One ring inside a self-centring chuck turns the key's rotation into equal travel of four jaws. Heights are from the chuck's back face.

- It turns on a 34.96 mm hub in a 70 mm cavity, whose front wall is at 39.85 mm.
- A fixed sleeve, 35.5 to 42 mm in diameter, ends behind it at 28.95 mm.
- Two opposite bevel pinions drive it, four turns to one. They have 8 teeth, lying 23 to 34 mm from the chuck's axis, a 32° pressure angle and a 14.04° pitch cone. Their axes cross the chuck's at 21 mm.
- Jaw teeth: 14.95 mm wide, 2.85 mm thick, 6 mm pitch, tips at 37 mm, roots at 40 mm. Going anticlockwise from the front, each jaw's teeth sit 1.5 mm further out. Their flanks suit turns of 18 to 35 mm radius.
- Grip is 2.5 kN per jaw and must hold with the key removed. The key may see 60 N m.
- Greased, with some fine chips. 1,000 a year.

Both faces of this ring rub under load, so it is 16MnCr5: turned, milled with its spiral and bevel teeth, then case-hardened. The 35 mm bore is ground last, true to the spiral, because the spiral stays as hardened and the jaws centre by it.

The spiral rises 6 mm a turn, anticlockwise, to match the jaws. At its tightest, 19.5 mm mean radius, the lead angle is atan(6 / (2π x 19.5)) = 2.8°. Greased steel holds to about 5.7° at a friction of 0.1, so the grip stays when the key is out.

The rib is 3 mm wide, which leaves the jaw teeth 0.15 mm of room. If one rib took a whole jaw's 2.5 kN, its root would bend at 2,500 x 1.7 / (14.95 x 3² / 6) = 190 MPa.

Four to one on 8-tooth pinions means 32 bevel teeth. At least 4.4 mm of solid steel remains between their roots and the spiral's floor. The inner rear face, at 29 mm, runs 0.05 mm from the sleeve, which keeps the ring forward.

The part in FreeCAD (millimetres):

```python
"""Scroll."""

import math

import FreeCAD as App
import Part
from FreeCAD import Vector

HUB_D = 35
JAW_R = 6
JAW_Z = 37
TOOTH_H = 3
FIRST_TOOTH = 3
PITCH = 6
RIB_W = 3
ARC_ANGLE = 45
RIB_FROM = -270
RIB_TO = 585
RIB_R = JAW_R + FIRST_TOOTH + 2.5 * PITCH  # under the first jaw
SCROLL_D, SCROLL_BACK = 69.6, 29
SCROLL_FLOOR = JAW_Z - 0.3
SCROLL_TOP = JAW_Z + TOOTH_H - 0.2
PINION_TEETH, SCROLL_TEETH, PRESSURE_ANGLE, BEVEL_ROOT_R = 8, 32, 32, 0.5
PITCH_CONE, ADDENDUM_ANGLE, VEE_ANGLE = math.degrees(math.atan(PINION_TEETH / SCROLL_TEETH)), 2.9, 4.6
PINION_Z = 21
PINION_ANGLE = 45
TOE = 23
HEEL = 34

ORIGIN = Vector(0, 0, 0)
Z_AXIS = Vector(0, 0, 1)


def polar(r, angle):
    return Vector(r * math.cos(math.radians(angle)), r * math.sin(math.radians(angle)), 0)


def arc(centre, r, start, size):
    points = [centre + polar(r, start + size * t) for t in (0, 0.5, 1)]
    return Part.Arc(*points).toShape()


def turned(outline):
    """Revolves a half section about Z."""
    points = [Vector(d / 2, 0, z) for d, z in outline]
    return Part.Face(Part.makePolygon(points + points[:1])).revolve(ORIGIN, Z_AXIS, 360)


def spiral_arcs(off, start=RIB_FROM, end=RIB_TO):
    """Centre, radius and first angle of each arc of the spiral that runs off outside the middle of the rib."""
    reach = PITCH * ARC_ANGLE / 720 / math.sin(math.radians(ARC_ANGLE / 2))
    return [(polar(reach, a + ARC_ANGLE / 2 + 90), RIB_R + off + PITCH * (a + ARC_ANGLE / 2) / 360, a) for a in range(start, end, ARC_ANGLE)]


def scroll_tip_z(d):
    return PINION_Z + d / 2 * math.tan(math.radians(PITCH_CONE - ADDENDUM_ANGLE))


SCROLL = [(HUB_D, SCROLL_BACK + 0.3), (HUB_D + 2 * 0.3, SCROLL_BACK), (2 * TOE - 2, SCROLL_BACK),
          (2 * TOE, scroll_tip_z(2 * TOE)), (SCROLL_D, scroll_tip_z(SCROLL_D)),
          (SCROLL_D, SCROLL_TOP), (HUB_D, SCROLL_TOP)]

# Tooth gap: a vee with a rounded root, drawn along X and then tilted to the root line
flank = math.radians(PRESSURE_ANGLE)
half = 5 * math.tan(flank)
x = TOE - 3
root_z = -BEVEL_ROOT_R / math.sin(flank)
root_y = BEVEL_ROOT_R * math.cos(flank)
tangent_z = root_z + BEVEL_ROOT_R * math.sin(flank)
left, right = Vector(x, -root_y, tangent_z), Vector(x, root_y, tangent_z)
root = Part.Arc(left, Vector(x, 0, root_z + BEVEL_ROOT_R), right).toShape()
sides = Part.makePolygon([right, Vector(x, half, -5), Vector(x, -half, -5), left])
gap = Part.Face(Part.Wire([root] + sides.Edges)).extrude(Vector(HEEL - TOE + 8, 0, 0))
gap = gap.rotated(ORIGIN, Vector(0, 1, 0), -(PITCH_CONE + VEE_ANGLE)).translated(Vector(0, 0, PINION_Z))
gaps = [gap.rotated(ORIGIN, Z_AXIS, PINION_ANGLE + i * 360 / SCROLL_TEETH) for i in range(SCROLL_TEETH)]

# Spiral rib with round ends
inner, outer = [[arc(c, r, a, ARC_ANGLE) for c, r, a in spiral_arcs(side * RIB_W / 2)] for side in (-1, 1)]
middle = spiral_arcs(0)
c, r, a = middle[0]
first_end = arc(c + polar(r, a), RIB_W / 2, a + 180, 180)
c, r, a = middle[-1]
last_end = arc(c + polar(r, a + ARC_ANGLE), RIB_W / 2, a + ARC_ANGLE, 180)
outline = Part.Wire(inner + [last_end] + outer[::-1] + [first_end])
groove_h = SCROLL_TOP - SCROLL_FLOOR + 1
rib = Part.Face(outline).extrude(Vector(0, 0, groove_h))

# The groove is all that stands above the floor around the rib
groove = Part.makeCylinder(SCROLL_D, groove_h).cut(rib).translated(Vector(0, 0, SCROLL_FLOOR))

scroll = turned(SCROLL).cut(gaps).cut(groove)

result = scroll
Part.show(result)
```
